Drives 1.75 mm filament down into a printer's hot end.

- Motor shaft: 5 mm, with a flat 0.5 mm deep, 24 mm long from the motor's face.
- Filament line: 6 mm beside the shaft's centre and 20 mm from the motor's face.
- Opposite, a bearing presses the filament on this part with 44 N.
- Torque: 0.35 N m continuous, 0.42 N m peak.
- Fitting: it goes onto the shaft first, then passes with the motor through a 12 mm hole in the feed block.
- It must grip PLA for long prints without wearing smooth, and come off for cleaning.
- Four a year.

The filament's line fixes the diameter. Its near side lies 6 - 0.875 = 5.125 mm from the shaft's centre; a wheel of 10.4 mm reaches 5.2 mm and so bites slightly. It still passes the 12 mm hole with 0.8 mm all round. At 0.35 N m it can push with 0.35 / 0.0052 = 67 N, as long as the knurl holds.

It is turned from stainless steel 303, 14 mm long, knurled at the end that meets the filament, and reamed to 5 mm for the shaft. Left smooth, that end would slip at 0.3 x 44 = 13 N with a friction of about 0.3, a fifth of what the motor can push. So the last 6 mm, centred on the filament's line, carry a straight knurl of 0.5 mm pitch: 65 grooves 0.2 mm deep, cut rather than rolled so that the wheel stays 10.4 mm across.

An M3 set screw bears on the shaft's flat, 3.5 mm from the motor-side end and away from the gripping end. A screw 3 mm long ends 0.2 mm below the surface, so nothing catches in the feed block. Loosening it frees the wheel.

The part in CadQuery (millimetres):

```python
"""Feed wheel, knurled at its far end. z counts from its motor-side end, which stands 9 mm from the motor's face."""

import cadquery as cq

FEED_SHAFT = 5
WHEEL_D = 10.4
WHEEL_L = 14
KNURL_L, KNURL_GROOVES, KNURL_DEPTH = 6, 65, 0.2  # straight, pitch 0.5, cut

set_screw = cq.Workplane("YZ", origin=(WHEEL_D / 2, 0, 3.5)).circle(3 / 2).extrude(-3.5)

grooves = (  # the knurl's grooves, 90 degrees wide
    cq.Workplane("XY", origin=(0, 0, WHEEL_L - KNURL_L))
    .polarArray(WHEEL_D / 2, 0, 360, KNURL_GROOVES)
    .polygon(4, 2 * KNURL_DEPTH)
    .extrude(KNURL_L)
)

result = (
    cq.Workplane("XY")
    .circle(WHEEL_D / 2)
    .circle(FEED_SHAFT / 2)
    .extrude(WHEEL_L)
    .cut(set_screw)
    .cut(grooves)
)
```
